- Carries the motion of a toy dog's front crank to the rear leg on the same side, outside the body and under the plush.
- Datum: crankshaft axis, x rearward, y up; depths outward from the body's flat wall; mm.
- Crank pin: 7 across up to depth 2.8, circling the datum at a radius of 3.
- Rear leg: rocks on a post at (60, 4). Its 6.2 eye lies 14.5 from the post, straight above it in mid-stroke; the plate round the eye spans depths 3.0 to 7.0.
- The front leg covers the crank pin from depth 3.0.
- A fixed shoulder, 10 across, stands at (0, 15) up to depth 2.8.
- Load: 20 N push and pull at 1.8 Hz. A child's sideways tug on the rear paw presses the leg's upper end inward with about 220 N.
- Two per toy, so 200,000 a year.

In mid-stroke the rear eye stands at (60, 18.5), so the link measures 62.8 mm between centres. Acetal suits a piece that turns on pins at both ends. It is moulded flat, with the rear pin in one piece with the bar, which saves a loose pin and its fastening.

The gap between wall and legs is 3 mm. The link is 2.5 mm thick and leaves 0.3 mm to the wall and 0.2 mm to the legs, which keep it in place.

The front eye has a 7.2 mm bore in an 11.5 mm ring. With the crank at its top it still clears the fixed shoulder by 1.25 mm. The bar is 8 mm wide. The rear leg pushes about 3.5 mm outside its middle, so 20 N stress it with up to 9 MPa.

The rear pin is 6 mm across with a 3 mm core, so its wall is 1.5 mm and does not sink. It grows from a 10 mm disc, which passes the 220 N thrust flat to the body's wall at about 3 MPa.

The part in CadQuery (millimetres):

```python
"""Side link. An eye for the crank pin at one end, a pin for the rear leg at the other.

Drawn about the eye's axis, with x along the bar to the rear pin. z runs outward from the dog's middle plane: the body's flat wall, depth 0, lies at z = 24.
"""

import math
import cadquery as cq

WALL = 1.5
RIB_DRAFT = 0.6
LEAD = 0.3  # lead-in of bores and pins
PLAY = 0.2  # running fit between mouldings
CRANK = cq.Vector(-24, 46)
HIP_SPACING = 60
HIP_Z = 50
REAR_ARM = 14.5
PIN_D = 6
PIN_ROOT_D = 7
SHOULDER_D = 10
LINK_W, LINK_BAR, LINK_EYE_D = (24.3, 26.8), 8, 11.5
LEG_W = (27, 31)


def slope(angle):
    return math.tan(math.radians(angle))


HIP = cq.Vector(CRANK.x + HIP_SPACING, HIP_Z)
LINK_L = (HIP + cq.Vector(0, REAR_ARM) - CRANK).Length
PIN_END = LEG_W[1] + LEAD

thickness = LINK_W[1] - LINK_W[0]
base = cq.Workplane("XY", origin=(0, 0, LINK_W[0]))

# eye, shoulder and bar
link = (
    base.circle(LINK_EYE_D / 2)
    .extrude(thickness)
    .union(base.center(LINK_L, 0).circle(SHOULDER_D / 2).extrude(thickness))
    .union(base.center(LINK_L / 2, 0).rect(LINK_L, LINK_BAR).extrude(thickness))
)

# bore for the crank pin, with a lead-in at its mouth
link = link.cut(base.circle((PIN_ROOT_D + PLAY) / 2).extrude(thickness))
link = link.faces("<Z").edges(cq.selectors.RadiusNthSelector(0)).chamfer(LEAD)

# pin for the rear leg
pin = (
    cq.Workplane("XY", origin=(LINK_L, 0, LINK_W[1]))
    .circle(PIN_D / 2)
    .extrude(PIN_END - LINK_W[1])
    .faces(">Z")
    .edges()
    .chamfer(LEAD)
)
link = link.union(pin)

# blind hole that cores the pin, thicker toward its root
core_r = PIN_D / 2 - WALL
core_end = LEG_W[1] - 1
core = (
    cq.Workplane("XZ", origin=(LINK_L, 0, 0))
    .polyline(
        [
            (0, LINK_W[0]),
            (core_r + (core_end - LINK_W[0]) * slope(RIB_DRAFT), LINK_W[0]),
            (core_r, core_end),
            (0, core_end),
        ]
    )
    .close()
    .revolve(360, (0, 0), (0, 1))
)

result = link.cut(core)
```
